Design the outer sheet of a cabinet's front console, read and worked by a standing operator. 60 a year.

Datum: mid-width of the edge where the upright front meets the leaning face.

- Frame opening: 540 mm wide, from 98 mm below the datum to 157 mm above. The posts may stand 1 mm off. The frame's face is 112 mm behind the datum.
- The leaning face stands at 57° to the horizontal. On it, across and up the slope:
  - touch screen, cut-out 192 x 138 mm, at 20 / 94
  - gauge, case 63 mm, three M4 screws on a 78 mm circle with one at the top, at -180 / 92
  - snap-in switch, cut-out 22 x 28 mm, at 215 / 91
- Five knobs at 88 mm pitch, centred, 45 mm below the datum. Their snap-in rings take 28 mm holes.
- Switch and rings latch 1.5 mm behind the face.
- End plates of 1.5 mm steel are welded inside the sheet's ends, and screwed to the posts.
- A 50 mm extraction hose draws the bay's air, which must enter through the console's underside.

The console needs a top, a leaning face, an upright front and a floor. One sheet with three bends gives all four, with no seams across the front.

The latches of switch and rings set the thickness at 1.5 mm. DC01 takes the bends and can be welded to the end plates before powder coating. All openings are laser-cut in the flat, so they keep their places relative to each other. The gauge's hole is 64 mm, which leaves its case 0.5 mm all round.

The sheet is 537 mm wide. That leaves 1.5 mm at each post, enough for posts that stand 1 mm off. Top and floor run back to 124 mm behind the front, so they reach 12 mm into the frame and close the opening.

Eight slots of 70 x 5 mm in the floor let air in. Together they have about 2,760 mm², against 1,960 for the 50 mm hose, so they do not throttle the extraction. Facing down, they stay out of sight and take no drips.

The part in CadQuery (millimetres):

```python
"""Console skin."""

from math import cos, radians, sin, tan
import cadquery as cq

CLEAR = {3: 3.4, 4: 4.5, 5: 5.5, 6: 6.6, 16: 17.5}
CABINET = 600
DECK_Z = 700
TUBE = 30
SPAN = CABINET - 2 * TUBE
GAP = 1.5
PANEL_W = SPAN - 2 * GAP
CONSOLE_T = 1.5
CONSOLE_Y = -412
CONSOLE_BACK = -288
CONSOLE_Z, KNEE_Z, CONSOLE_TOP, SLOPE = 417, 513, DECK_Z - TUBE - GAP, 57
BROW_Y = CONSOLE_Y + (CONSOLE_TOP - KNEE_Z) / tan(radians(SLOPE))
GAUGE_AT, SCREEN_AT, ROCKER_AT = (-180, 92), (20, 94), (215, 91)  # across, and up the slope from the knee
GAUGE_CASE = 63
GAUGE_BOLTS = 78
SCREEN_CUT = (192, 138)
ROCKER_CUT = (22, 28)
KNOB_PITCH = 88
KNOB_Z = 468
BEZEL_HOLE = 28
KNOB_X = [KNOB_PITCH * k for k in range(-2, 3)]
AIR_SLOT, AIR_SLOT_PITCH, INTAKE_Y = (70, 5), (90, 14), -345

GAUGE_SCREWS = [(GAUGE_BOLTS / 2 * cos(radians(a)), GAUGE_BOLTS / 2 * sin(radians(a))) for a in (90, 210, 330)]


def console_line(back, inset=0):
    """Side view of the console about its knee, anticlockwise from the top."""
    top, bottom = CONSOLE_TOP - KNEE_Z - inset, CONSOLE_Z - KNEE_Z + inset
    brow = BROW_Y - CONSOLE_Y + inset * tan(radians(SLOPE / 2))
    knee = -inset * tan(radians(45 - SLOPE / 2))
    return [(back - CONSOLE_Y, top), (brow, top), (inset, knee), (inset, bottom), (back - CONSOLE_Y, bottom)]


def console_block(inset, bend):
    """Solid console with its three bends rounded."""
    return (
        cq.Workplane("YZ")
        .polyline(console_line(CONSOLE_BACK, inset))
        .close()
        .extrude(PANEL_W / 2, both=True)
        .edges("|X and (not >Y)")
        .fillet(bend)
    )


skin = console_block(0, 2 * CONSOLE_T).cut(console_block(CONSOLE_T, CONSOLE_T))

slope = cq.Plane(origin=(0, 0, 0), xDir=(1, 0, 0), normal=(0, -sin(radians(SLOPE)), cos(radians(SLOPE))))
openings = (
    cq.Sketch()
    .push([SCREEN_AT])
    .rect(*SCREEN_CUT)
    .reset()
    .vertices()
    .fillet(1)
    .reset()
    .push([ROCKER_AT])
    .rect(*ROCKER_CUT)
    .reset()
    .push([GAUGE_AT])
    .circle(GAUGE_CASE / 2 + 0.5)
    .reset()
    .push([(GAUGE_AT[0] + x, GAUGE_AT[1] + y) for x, y in GAUGE_SCREWS])
    .circle(CLEAR[4] / 2)
    .reset()
)
skin = skin.cut(cq.Workplane(slope).placeSketch(openings).extrude(-CONSOLE_T))

skin = skin.cut(
    cq.Workplane("XZ")
    .pushPoints([(x, KNOB_Z - KNEE_Z) for x in KNOB_X])
    .circle(BEZEL_HOLE / 2)
    .extrude(-CONSOLE_T)
)

# air enters the gas bay here
skin = skin.cut(
    cq.Workplane("XY", origin=(0, INTAKE_Y - CONSOLE_Y, CONSOLE_Z - KNEE_Z))
    .rarray(*AIR_SLOT_PITCH, 4, 2)
    .slot2D(*AIR_SLOT)
    .extrude(CONSOLE_T)
)

result = skin
```
